This frame holds two live 415 V switch decks apart and carries the mechanism that works them. Datum: middle pole, mid-plane; x right, y up, z forward.

- Decks, x -117.5 to 112.5, y ±80, bear at z ±31. Each brings four 4.8 mm thread-cutting screws in 9 mm bosses, 1.5 high, at x -98 and 76, y ±50.2.
- Main shaft: x 137. Its steel plate lies at z 3.5, screwed to the frame at (32, ±35); at (174, ±12) 4.8 mm screws pass from behind through frame and plate into the cover. The plate has a 4.6 mm locating hole at (173, 0) and a slot, 4.6 wide and 6.1 long in x, at (47, 17.5). The 8 mm crank pin sweeps the left half-circle at radius 36, down to z -4.
- Two slides run along x, rearmost face z -3.1, tails 30 wide.
- The rear deck's arm, 34 x 12 at x -50, moves 28 right, overrunning 2.5 each way.
- A cover meets z 31 out to x 184, y ±50.
- Add-on switches enter from above, x 134 to 164.5, z -3 forward.

Shaft torque reaches 45 N m. 8,000 a year.

The frame insulates, locates and bears load at once, so it is one BMC tub, compression moulded: stiff, resistant to tracking and steady in heat. It opens forward, so slides and mechanism drop in from one side. Walls are 4 mm; the 3 mm floor separates the rear deck, with one slot for the arm.

Ribs rise to z -3.2 as runways, 0.1 behind the slides. Guides beside the tails leave 0.1 to 0.2 a side. An arc, 9.4 wide, is sunk to z -5 to clear the crank pin by 1 mm.

Two 4.5 mm pegs locate the mechanism's plate. They stand 127 mm apart, so if the screws slipped, 45 N m would put 354 N on each. Both decks screw into the same four posts, from either end.

Inside corners have radius 2 between walls and 1.5 at the floor. The corner notches and the opening for the add-on switches run out to the front rim, so the mould forms them without slides.

The part in CadQuery (millimetres):

```python
"""Centre frame. A tub between the decks; its right end is the rear half of the mechanism case. Origin at the middle pole."""

import math
import cadquery as cq

DRAFT = 0.5
BOSS_ROOT = 0.8
WALL_ROOT, WALL_CORNER = 1.5, 2  # half of a floor of 3, and of a wall of 4
PLAY = 0.2  # round moulded and stamped pieces
SIDES = (1, -1)
LARGE_PILOT, LARGE_CLEAR = 4.4, 5.3  # holes in BMC for 4.8 thread-cutting screws: with its draft the pilot is 4.3 half way down the thread
DECK_OFFSET = 68.5  # from the plane between the decks
POLE_PITCH = 65
POLES = (-POLE_PITCH, 0, POLE_PITCH)
DECK_LEFT, DECK_RIGHT, DECK_TOP = -117.5, 112.5, 80
DECK_BACK = -37.5
DECK_WALL, DECK_SKIN = 4, 3
CORNER = 20  # side of the square notch in front of each corner ear
FIXING_X, FIXING_Y = (DECK_LEFT + CORNER / 2, DECK_RIGHT - CORNER / 2), DECK_TOP - CORNER / 2
FIXINGS = [(x, s * FIXING_Y) for x in FIXING_X for s in SIDES]
FIXING_HOLE = 7
PARTITIONS = [x + 25 for x in POLES[:2]]
BASE_SCREWS = [(x, s * 50.2) for x in (-98, 76) for s in SIDES]
BASE_PILOT, BASE_PILOT_HIGH = 9, 1.5  # locates each base on the centre frame
STROKE = 28
OVERRUN = 2.5
ARM_X = -50
ARM_WIDE = 34
ARM_THICK = 12
ARM_SLOT = (ARM_X - ARM_WIDE / 2 - OVERRUN, ARM_X + ARM_WIDE / 2 + STROKE + OVERRUN, -ARM_THICK / 2 - 1, ARM_THICK / 2 + 1)
SHAFT_X = 137
FRAME_HALF = DECK_OFFSET + DECK_BACK
CASE_RIGHT = 47
CASE_TOP = 50
EAR_THICK, NOTCH_RADIUS = 6, 12  # at the centre frame's corners
HATCH = (-3, 27.5, -3, 52)  # opening for auxiliary switches: x and z
HATCH_INSERT = (-3.5, 32)  # witness lines of the mould's insert beside it
THROW = 90  # degrees that the crank swings to each side of its middle position, where its pin points left
CRANK_RADIUS = 36
CRANK_PIN_END = -4
TRACK = 8.4
SLIDE_THICK = 3
SLIDE_GAP = 0.1
TAIL_HALF = 15
RUNWAY_END, TAIL_GUIDES, TAIL_GUIDE_LONG = SHAFT_X + CASE_RIGHT - 2, (-184, -119), 36
SLIDE_RUNWAYS = ((DECK_LEFT + 2, RUNWAY_END, 11.5, 15.5), (SHAFT_X - 45, SHAFT_X + 27, 23, 27), (SHAFT_X - 65, RUNWAY_END, 41, CASE_TOP - 2))  # the middle runway backs the rear slide where the crank pin strikes it
PLATE_THICK = 3
REAR_PLATE_Z = 3.5
PLATE_SCREWS = [(-105, s * 35) for s in SIDES]
PLATE_PEGS, PLATE_PEG, CASE_BOSS = [(36, 0), (-90, 17.5)], 4.5, 16.5  # the pegs locate the snap mechanism in the centre frame
CASE_SCREWS = [(37, s * 12) for s in SIDES]
CASE_SCREW_SEAT = -3.5


def bearing(start, end):
    return math.degrees(math.atan2(end[1] - start[1], end[0] - start[0]))


def narrowing(long, draft=DRAFT):
    return long * math.tan(math.radians(draft))


def rise(sketch, start, end, x=0, y=0):
    return cq.Workplane("XY", origin=(x, y, start)).placeSketch(sketch).extrude(end - start, taper=DRAFT)


def outline(corners, radius=0):
    """A polygon; a third number on a corner is its own radius."""
    points = [corner[:2] for corner in corners]
    sketch = cq.Sketch().polygon(points + points[:1])
    for x, y, *own in corners:
        if size := own[0] if own else radius:
            sketch = sketch.vertices(cq.selectors.NearestToPointSelector((x, y, 0))).fillet(size).reset()
    return sketch


def both_halves(upper):
    """The corners of an outline that is symmetric about the x axis."""
    return [(x, -y, *own) for x, y, *own in upper] + upper[::-1]


def block(x0, x1, y0, y1, start, end, radius=0):
    sketch = cq.Sketch().rect(abs(x1 - x0), abs(y1 - y0))
    if radius:
        sketch = sketch.vertices().fillet(radius).reset()
    return rise(sketch, start, end, (x0 + x1) / 2, (y0 + y1) / 2)


def posts(places, diameter, start, end, draft=DRAFT):
    long = abs(end - start)
    post = cq.Solid.makeCone(
        diameter / 2, diameter / 2 - narrowing(long, draft), long, cq.Vector(0, 0, start), cq.Vector(0, 0, end - start)
    )
    return cq.Workplane("XY").pushPoints(places).eachpoint(lambda place: post.moved(place))


def inside_corners(part, least=6):
    """The edges where two faces meet in an inside corner that turns by so many degrees or more."""
    solid = part.solids().val()

    def inside(edge):
        middle = edge.positionAt(0.5)
        normals = [face.normalAt(middle) for face in edge.ancestors(solid, "Face").Faces()]
        if len(normals) != 2:
            return False
        one, other = normals
        turns = one.cross(other).Length > math.sin(math.radians(least))
        return turns and solid.isInside(middle + (one - other) * 0.01)

    return part.edges().filter(inside)


def upright(edge):
    return abs(edge.tangentAt(0.5).z) > 0.9


def on_level(z):
    return lambda edge: abs(edge.positionAt(0.5).z - z) < 0.001


def frame_plan(inset, notched=True):
    left, right, top, notch = DECK_LEFT + inset, DECK_RIGHT - inset, DECK_TOP - inset, DECK_TOP - CORNER - inset
    case, end, (corner, step) = CASE_TOP - inset, SHAFT_X + CASE_RIGHT - inset, (2.5, 1.5) if inset else (1.5, 2.5)
    upper = [(left, notch), (left + CORNER, notch, NOTCH_RADIUS + inset), (left + CORNER, top), (right - CORNER, top), (right - CORNER, notch, NOTCH_RADIUS + inset), (right, notch)]
    return outline(both_halves([*(upper if notched else [(left, top), (right, top)]), (right, case, step), (end, case, 2)]), corner)


def hatch_insert():
    wider = narrowing(2 * FRAME_HALF)
    x0, x1 = (SHAFT_X + x for x in HATCH_INSERT)
    return block(x0 - wider, x1 + wider, CASE_TOP - 0.1 - wider, CASE_TOP + 2 + wider, -FRAME_HALF, FRAME_HALF)


def corner_notch(x, y):
    """Takes a corner of the centre frame down to its ear."""
    inner, outer = ((x + math.copysign(CORNER, x) * f, y + math.copysign(CORNER, y) * f) for f in (-0.5, 3))
    notch = block(inner[0], outer[0], inner[1], outer[1], FRAME_HALF, EAR_THICK - FRAME_HALF, NOTCH_RADIUS)
    return notch.faces("<Z").edges().fillet(BOSS_ROOT)


def hatch_plan(end):
    """One half of the opening for auxiliary switches, in z and x, from the case's seam to an end."""
    mouth = FRAME_HALF + math.copysign(1, FRAME_HALF - end)
    return outline([(mouth, HATCH[0] - 0.3, 0), (end, HATCH[0]), (end, HATCH[1]), (mouth, HATCH[1] + 0.3, 0)], 2)


def crank_way(top, bottom):
    """The way of the crank pin, a drafted groove about the shaft."""
    half = (TRACK + 1) / 2
    foot = half - narrowing(top - bottom)
    return (
        cq.Workplane("YZ", origin=(SHAFT_X, 0, 0))
        .polyline([(CRANK_RADIUS - half, top), (CRANK_RADIUS + half, top), (CRANK_RADIUS + foot, bottom), (CRANK_RADIUS - foot, bottom)])
        .close()
        .revolve(2 * THROW, (0, 0, 0), (0, 1, 0))
    )


floor, bed = DECK_SKIN - FRAME_HALF, -SLIDE_THICK - 2 * SLIDE_GAP
case_screws, plate_screws, pegs = ([(SHAFT_X + x, y) for x, y in places] for places in (CASE_SCREWS, PLATE_SCREWS, PLATE_PEGS))

frame = rise(frame_plan(0, notched=False), FRAME_HALF, -FRAME_HALF)
frame = frame.cut(rise(frame_plan(DECK_WALL), FRAME_HALF, floor))

# Runways and guides of the cam slides, and screw bosses, all rounded into the walls and the floor
for s in SIDES:
    for start, end, inner, outer in SLIDE_RUNWAYS:
        frame = frame.union(block(start, end, s * inner, s * outer, floor, bed, WALL_ROOT))
    for start in TAIL_GUIDES:
        frame = frame.union(block(SHAFT_X + start, SHAFT_X + start + TAIL_GUIDE_LONG, s * (TAIL_HALF - 0.1), s * (TAIL_HALF + 5.5), floor, REAR_PLATE_Z))
    for x in PARTITIONS:
        frame = frame.union(block(x - 2, x + 2, s * (TAIL_HALF - 1), s * (DECK_TOP - 2), floor, bed - 1))
for post, corner in zip(BASE_SCREWS[:2], FIXINGS):  # webs tie the left posts to the wall
    web = block(0, 11, -4, 4, floor, FRAME_HALF)
    frame = frame.union(web.rotate((0, 0, 0), (0, 0, 1), bearing(post, corner)).translate((*post, 0)))
frame = (
    frame.union(posts(BASE_SCREWS, 14, floor, FRAME_HALF))
    .union(posts(plate_screws, 12.5, floor, REAR_PLATE_Z))
    .union(posts(case_screws, CASE_BOSS, floor, REAR_PLATE_Z))
    .union(block(pegs[0][0] - 4, RUNWAY_END, case_screws[1][1], case_screws[0][1], floor, REAR_PLATE_Z))
)
frame = inside_corners(frame).filter(upright).fillet(WALL_CORNER)
frame = inside_corners(frame).filter(on_level(floor)).fillet(WALL_ROOT)

for x, y in FIXINGS:
    frame = frame.cut(corner_notch(x, y))
frame = frame.cut(posts(FIXINGS, FIXING_HOLE, -FRAME_HALF, EAR_THICK - FRAME_HALF))
hatch = (
    cq.Workplane(cq.Plane(origin=(SHAFT_X, CASE_TOP - 6, 0), xDir=(0, 0, 1), normal=(0, 1, 0)))  # sketch in z and x, grow along y
    .placeSketch(hatch_plan(HATCH[2]))
    .extrude(7)
)
frame = frame.cut(hatch).cut(hatch_insert())

# Ways of the carrier's arm and the crank pin, pegs and screw holes
frame = frame.cut(block(*ARM_SLOT, floor, -FRAME_HALF))
frame = frame.cut(crank_way(bed, CRANK_PIN_END - 1))
peg = posts([(0, 0)], PLATE_PEG, REAR_PLATE_Z, REAR_PLATE_Z + PLATE_THICK - PLAY).faces(">Z").edges().fillet(0.5)
for x, y in pegs:
    frame = frame.union(peg.translate((x, y, 0)))
for s in SIDES:
    frame = frame.cut(posts(BASE_SCREWS, BASE_PILOT + PLAY, s * FRAME_HALF, s * (FRAME_HALF - BASE_PILOT_HIGH - PLAY), 5))
    frame = frame.cut(posts(BASE_SCREWS, LARGE_PILOT, s * FRAME_HALF, s * (FRAME_HALF - 18)))
frame = (
    frame.cut(posts(plate_screws, LARGE_PILOT, REAR_PLATE_Z, -15))
    .cut(posts(case_screws, 10.4, -FRAME_HALF, CASE_SCREW_SEAT))
    .cut(posts(case_screws, LARGE_CLEAR, CASE_SCREW_SEAT, REAR_PLATE_Z))
)

result = frame
```
